- Holds a small servo motor that drives a robot's forearm roll through a toothed belt, and lets the belt be tensioned.
- Datum: motor axis, with the driven pulley's axis at x = -48 mm.
- Motor: 60 mm square, 1.3 kg, pilot 50 mm across and 3 mm long, four M4 screws on a 70 mm circle at 45°, put in from the motor's side.
- Support: four standoffs with M5 threads, 8 mm across flats, at x = -4 and 22, y = ±36.
- A belt guard is held by two M4 screws at x = -24, y = ±36.5, also from the motor's side.
- Belt pull: about 105 N at peak torque, 23.5 mm from the motor's face.
- The motor must shift at least 1 mm each way along x.
- Inside a closed housing; 300 a year.

A flat plate does this job, with the motor on one side and the standoffs on the other. I laser cut it from 6 mm S235, 60 x 84 mm. In steel, 6 mm gives the M4 screws one and a half diameters of thread, so no nuts are needed on the pulley's side; aluminium threads would be weaker for the same thickness.

The laser cuts the outline, a 50.2 mm hole for the pilot, and four slots. Each slot is 5.5 mm wide with 3 mm between its end centres, which gives ±1.5 mm of travel for the belt. All four run along x, so the motor stays in line while it slides.

The four motor threads and the guard's two are then drilled and tapped in a jig. The guard is on the same plate, and moves with it when the belt is tightened. Beside the slots, 3.25 mm of steel is left to the short edges. Zinc plating keeps rust off.

CAD program (CadQuery, mm):

```python
"""J4 motor plate."""

import cadquery as cq

CLEAR = {3: 3.4, 4: 4.5, 5: 5.5, 6: 6.6, 8: 9, 10: 11, 14: 15.5, 16: 18}

SERVO_200 = {"pilot": 50, "pcd": 70, "m": 4}
BELT_J4 = {"centres": 48}

J4_PLATE_T = 6
SPACERS = [(x, y) for x in (44, 70) for y in (-36, 36)]
BELT_SLOT = 3  # travel for tightening


def motor_plate(servo, size, thick, slots, m):
    """Carries a belt's motor, and slides along x to tighten the belt."""
    length, width, corner = size
    return (
        cq.Workplane("XY")
        .rect(length, width)
        .extrude(thick)
        .edges("|Z")
        .fillet(corner)
        .faces(">Z")
        .workplane(origin=(0, 0, thick))
        .hole(servo["pilot"] + 0.2)
        .faces(">Z")
        .workplane(origin=(0, 0, thick))
        .pushPoints(slots)
        .slot2D(BELT_SLOT + CLEAR[m], CLEAR[m])
        .cutThruAll()
        .faces(">Z")
        .workplane(origin=(0, 0, thick))
        .polarArray(servo["pcd"] / 2, 45, 360, 4)
        .hole(servo["m"])
    )


J4_PLATE_SIZE = (60, 84, 7)
J4_SLOTS = [(x - BELT_J4["centres"], y) for x, y in SPACERS]
GUARD_SCREWS = [(24, -36.5), (24, 36.5)]
GUARD_THREADS = [(x - BELT_J4["centres"], y) for x, y in GUARD_SCREWS]

result = (
    motor_plate(SERVO_200, J4_PLATE_SIZE, J4_PLATE_T, J4_SLOTS, 5)
    .faces(">Z")
    .workplane(origin=(0, 0, J4_PLATE_T))
    .pushPoints(GUARD_THREADS)
    .hole(4)
)
```
